A crawler's upper track hangs between two rockers and tilts on a steel pin at each side. This part is the bearing between pin and rocker, and it also keeps the rocker at its distance from the track.

From the rocker's inner face, outward positive:
- Rocker: 24 mm thick, with a 16 mm hole.
- Pin: hardened, ground to 11.96 mm, running right through.
- The track's side plate: a flat face at -10 mm. It tilts with the pin, up to 4 degrees each way.
- A stop plate, screwed to that face and tilting with it: from -10 to -0.5 mm, with a 22 mm hole round the pin.
- A cap on the pin's end, 20 mm across: at 24.3 mm.
- Load: up to 1,000 N across the pin.
- Wet pipe, slow movement, little maintenance.
- Make 24 a year.

Tilting is slow and water gets in, so I choose phosphor bronze: it doesn't rust and runs on a hardened pin with little grease. It is turned and reamed from bar in one piece.

The sleeve is 16.03 mm across for a press fit in the rocker, and 24 mm long, as thick as the rocker. Inboard it grows to a collar 21 mm across and 9.7 mm long, which stands in the stop plate's hole with 0.5 mm to spare all round. The collar fills the gap to the side plate except for 0.3 mm, so the rocker can't wander, yet the track tilts freely. It also stops the bush when it is pressed in. A separate washer would be one more loose piece.

The 12 mm bore runs through both, 33.7 mm in all. The mean pressure is then only 1,000 / (12 x 33.7) = 2.5 MPa, and wear should be slow. The bore's edges are chamfered by 0.4 mm, so the pin enters without shaving bronze.

CAD program (OpenSCAD, mm):

```openscad
// Rocker bush.

$fn = 96;

LEAD_IN = 0.5;  // chamfer of seats and shaft ends
PRESS = 0.03;
SIDE_OUT = 38;
TRUNNION_D = 12;
ARM_X = 60;
ROCKER_W = 24;
END_FLOAT = 0.3;

FLANGE_D = 21;
BORE_LEAD = 0.4;

module rocker_bush() {  // z outward from the rocker's inner face
    reach = ARM_X - ROCKER_W / 2 - SIDE_OUT - END_FLOAT;
    bore_r = TRUNNION_D / 2;
    flange_r = FLANGE_D / 2;
    r = (16 + PRESS) / 2;

    rotate_extrude()
        polygon([
            [bore_r, -reach + BORE_LEAD],
            [bore_r + BORE_LEAD, -reach],
            [flange_r - LEAD_IN, -reach],
            [flange_r, -reach + LEAD_IN],
            [flange_r, 0],
            [r, 0],
            [r, ROCKER_W - LEAD_IN],
            [r - LEAD_IN, ROCKER_W],
            [bore_r + BORE_LEAD, ROCKER_W],
            [bore_r, ROCKER_W - BORE_LEAD]
        ]);
}

rocker_bush();
```
